Job: the second reduction wheel in a hobby servo, 4:1, turning on a 2 mm pin that stands on a fixed post. The post is in the way, so the wheel has to run round it. All heights are from the wheel's lowest face, on its axis.

- Post: within 3.9 mm of the axis, up to 4.4 mm. Its top carries the wheel.
- Driving pinion: 12 teeth, module 0.3, 20 degrees, shift +0.35, 9 mm away, from −0.5 to 2.0 mm.
- Above that pinion, on the same axis: a larger one, 6.24 mm across, from 2.0 to 6.5 mm.
- On top: a 12-tooth pinion pressed into this wheel. Its spigot is 3.56 mm across over stub teeth, and it drives a wheel that starts at 6.5 mm.

Keep 0.5 mm in height from gears it passes over or under. Torque is 0.144 N m at stall, at up to 1,475 rpm, greased. Quantity: 100,000 a year.

The post rules out a flat disc, so the wheel is a hat: teeth on the brim, the post inside, the pinion in the roof. It is turned from phosphor bronze bar, hollowed from behind and hobbed on the brim.

The brim has 48 teeth, shifted by −0.35 to keep the centres at 9 mm. It is 1.5 mm thick, which leaves 0.5 mm under the larger pinion. The teeth carry 144 / 7.2 = 20 N, or about 135 MPa at the root by Lewis.

The hat is 10.6 mm outside and clears the larger pinion by 9 − 5.3 − 3.12 = 0.58 mm. Its 8.5 mm hollow clears the post by 0.35 mm or more, and a wall of 1.05 mm remains. The hollow ends at 4.5 mm, 0.1 mm above the post, for end float. The roof is 1.5 mm thick with a 3.5 mm bore, 0.06 mm under the spigot for the press.

The model, in CadQuery:

```python
"""Second wheel."""

import math
import cadquery as cq

SECOND_WHEEL = (0.3, 48, -0.35)
PRESSURE_ANGLE = 20
BACKLASH = {0.3: 0.02, 0.4: 0.016}  # taken off each tooth, by module: room for the moulded centres, and least where the horn feels it


def tip_d(gear):
    module, count, shift = gear
    return module * (count + 2 + 2 * shift)


PLATFORM_TOP = 38.1
EDGE_R = 0.3
LEAST_WALL = 0.8
LEAD_IN = 0.3
BUSH_PROUD = 0.3
UPPER_BEARING = (6, 13, 3.5)
END_PLAY, GEAR_GAP = 0.1, 0.3  # at each end of each stack of gears, and round the teeth
FACE_GAP = GEAR_GAP + 2 * END_PLAY  # between gears on different axes, so that the gap is left when both have floated
SECOND_FACE = 1.5
THIRD_FACE = 2.28
OUTPUT_FACE = 4
THIRD_PINION_FACE = OUTPUT_FACE + FACE_GAP
HAT_D, HAT_BORE, HAT_ROOF = 10.6, 8.5, 1.5
SMALL_SEAT = 3.5
UPPER_BEARING_Z = PLATFORM_TOP - LEAST_WALL - UPPER_BEARING[2]
TOP_BUSH_Z = UPPER_BEARING_Z - BUSH_PROUD
TRAIN_TOP = TOP_BUSH_Z - END_PLAY
THIRD_Z = TRAIN_TOP - THIRD_FACE - THIRD_PINION_FACE
SECOND_Z = THIRD_Z - FACE_GAP - SECOND_FACE
HAT_H = TRAIN_TOP - THIRD_FACE - FACE_GAP - SECOND_Z


def polar(radius, angle):
    return radius * math.cos(angle), radius * math.sin(angle)


def teeth(gear):
    """Outline of an involute gear with a tooth on +x."""
    module, count, shift = gear
    alpha = math.radians(PRESSURE_ANGLE)
    base, tip = module * count / 2 * math.cos(alpha), tip_d(gear) / 2
    root = tip - 2.25 * module
    thickness = module * (math.pi / 2 + 2 * shift * math.tan(alpha)) - BACKLASH[module]

    def half_angle(radius):
        roll = math.acos(min(base / radius, 1))
        return thickness / (module * count) + math.tan(alpha) - alpha - math.tan(roll) + roll

    pitch = 2 * math.pi / count
    flank = (base + tip) / 2
    outline = cq.Workplane("XY").moveTo(*polar(root, -half_angle(base)))
    for k in range(count):
        middle = k * pitch
        outline = (
            outline
            .lineTo(*polar(base, middle - half_angle(base)))
            .threePointArc(polar(flank, middle - half_angle(flank)), polar(tip, middle - half_angle(tip)))
            .threePointArc(polar(tip, middle), polar(tip, middle + half_angle(tip)))
            .threePointArc(polar(flank, middle + half_angle(flank)), polar(base, middle + half_angle(base)))
            .lineTo(*polar(root, middle + half_angle(base)))
            .threePointArc(polar(root, middle + pitch / 2), polar(root, middle + pitch - half_angle(base)))
        )
    return outline.close()


hat = cq.Workplane("XY").circle(HAT_D / 2).extrude(HAT_H).faces(">Z").edges().chamfer(EDGE_R)
bore = cq.Workplane("XY").circle(HAT_BORE / 2).extrude(HAT_H - HAT_ROOF)

result = (
    hat
    .union(teeth(SECOND_WHEEL).extrude(SECOND_FACE))
    .cut(bore)
    .faces(">Z").workplane(origin=(0, 0, HAT_H))
    .cskHole(SMALL_SEAT, SMALL_SEAT + 2 * LEAD_IN, 90)
)
```
